A suction duct enters the front wall of a litter hopper, and this part joins the two. The datum is the duct's axis.

- Join a round aluminium duct, 120 outside and 116 bore, which ends square to the wall.
- Fit over an opening of 116 in the wall, with four M6 threads at the corners of a 108 mm square.
- Leave no step inside for litter to catch on.
- Hold the duct alone: 1.5 kg, three times that over bumps. A foam seal also pushes up with about 100 N at the duct's lower end, 232 mm ahead of the wall.
- Let the duct come off for clearing a blockage, with a key from the front.
- Wet, gritty air inside. 150 a year.

A flat plate is enough here. I cut it from 3 mm 5052, which can be TIG welded to the aluminium duct.

Its bore is 116, the same as the duct and the wall, so the passage has no step. The outline is 140 square with 16 mm corners, each centred on a screw hole, which leaves 12.7 mm of metal round each 6.6 hole.

The screws lie 76 mm from the axis. A screw head then clears the duct by 11 mm, room for the weld and a key.

The seal's push gives 100 N × 232 mm = 23 N m. Two screws share 215 N over their 108 pitch. Each bends the plate by 107 N × 16 mm, about 29 MPa on a strip 40 wide.

The part in FreeCAD (millimetres):

```python
"""Inlet flange."""

import FreeCAD as App
import Part
from FreeCAD import Vector

DUCT_D = 120
DUCT_WALL = 2
INLET_SCREWS = (108, 108)


def corners(width, height):
    return [(i * width / 2, j * height / 2) for i in (1, -1) for j in (1, -1)]


flange = Part.makeBox(140, 140, 3, Vector(-70, -70, 0))
flange = flange.makeFillet(16, [e for e in flange.Edges if e.BoundBox.ZLength > 1])

holes = [Part.makeCylinder(DUCT_D / 2 - DUCT_WALL, 5, Vector(0, 0, -1))]
holes += [Part.makeCylinder(6.6 / 2, 5, Vector(x, y, -1)) for x, y in corners(*INLET_SCREWS)]
flange = flange.cut(holes)

result = flange
Part.show(result)
```
